This is the flat base of a 14 kg tracked field robot, and one is needed a year. From the middle of its front edge, with y to the rear, it takes M5 bolts at x ±108, y 15 and 333 (side plates' angles), x ±24, y 52 (box hung below) and x ±33, y 121 and 161 (mast foot), and M4 screws at x ±36, y 80 and x ±24, y 207 and 296 (boxes on top). Leads pass in two grommets for 25 mm holes at x 0, y 66 and 289. The side plates' inner faces stand at x ±138, and a hood's rear wall stands on the deck with its outer face at y 350. The mast may be pushed sideways with 39 N, 581 mm above the deck. It works in rain and mud, and hands lift the robot by its rim.

The mast settles the thickness. The push gives 39 × 0.581 = 22.7 N m, and half of it runs to each side. If a strip 150 mm wide carries that half, a 2 mm plate has 150 × 2² / 6 = 100 mm³ and bends at about 113 MPa, roughly half the yield of S235.

A flat laser-cut plate puts all sixteen screw holes and both grommet holes in one program, without a drilling jig. It measures 275 × 350 mm, which leaves 0.5 mm to each side plate and ends flush with the hood. M5 holes are 5.5 mm and M4 holes 4.5 mm, so that the folded and printed parts above and below can find their places. The corners have a 2 mm radius and the rim a 0.3 mm edge break on both faces, since hands grip it. Paint keeps the rain off.

The model, in CadQuery:

```python
"""Deck."""

import cadquery as cq

SIDES = (-1, 1)
CLEAR = {2.2: 2.4, 2.5: 2.9, 2.9: 3.2, 3: 3.4, 4: 4.5, 5: 5.5, 6: 6.6, 8: 8.4}  # clearance holes
EDGE_BREAK = 0.3  # on rims that a hand meets and no tumbler takes
DECK_W = 275
DECK_L = 350
DECK_T = 2
PLATE_IN = 138
PLATE_CORNER_R = 2
ANGLE_HOLE = 30
ANGLE_YS = (15, 333)
ANGLE_BOLT_X = PLATE_IN - ANGLE_HOLE
DECK_GROMMETS = [(0, 66), (0, 289)]
DECK_GROMMET_D = 25
HANGER_BOLTS = [(s * 24, 52) for s in SIDES]
SENSOR_SCREWS = [(s * 36, 80) for s in SIDES]
SPEAKER_BOLTS = [(s * 24, y) for y in (207, 296) for s in SIDES]
STRAP_BOLTS = [(s * 33, y) for y in (121, 161) for s in SIDES]


def flat_rim(part):
    """The outline of a flat piece, on both of its faces."""
    return part.faces("<Z or >Z").edges()


deck = (
    cq.Workplane("XY")
    .box(DECK_W, DECK_L, DECK_T, centered=(True, False, False))
    .edges("|Z")
    .fillet(PLATE_CORNER_R)
)
deck = flat_rim(deck).chamfer(EDGE_BREAK)

for d, places in [(CLEAR[5], [(s * ANGLE_BOLT_X, y) for s in SIDES for y in ANGLE_YS] + HANGER_BOLTS + STRAP_BOLTS),
                  (CLEAR[4], SENSOR_SCREWS + SPEAKER_BOLTS), (DECK_GROMMET_D, DECK_GROMMETS)]:
    deck = deck.faces(">Z").workplane(origin=(0, 0, DECK_T)).pushPoints(places).hole(d)

result = deck
```
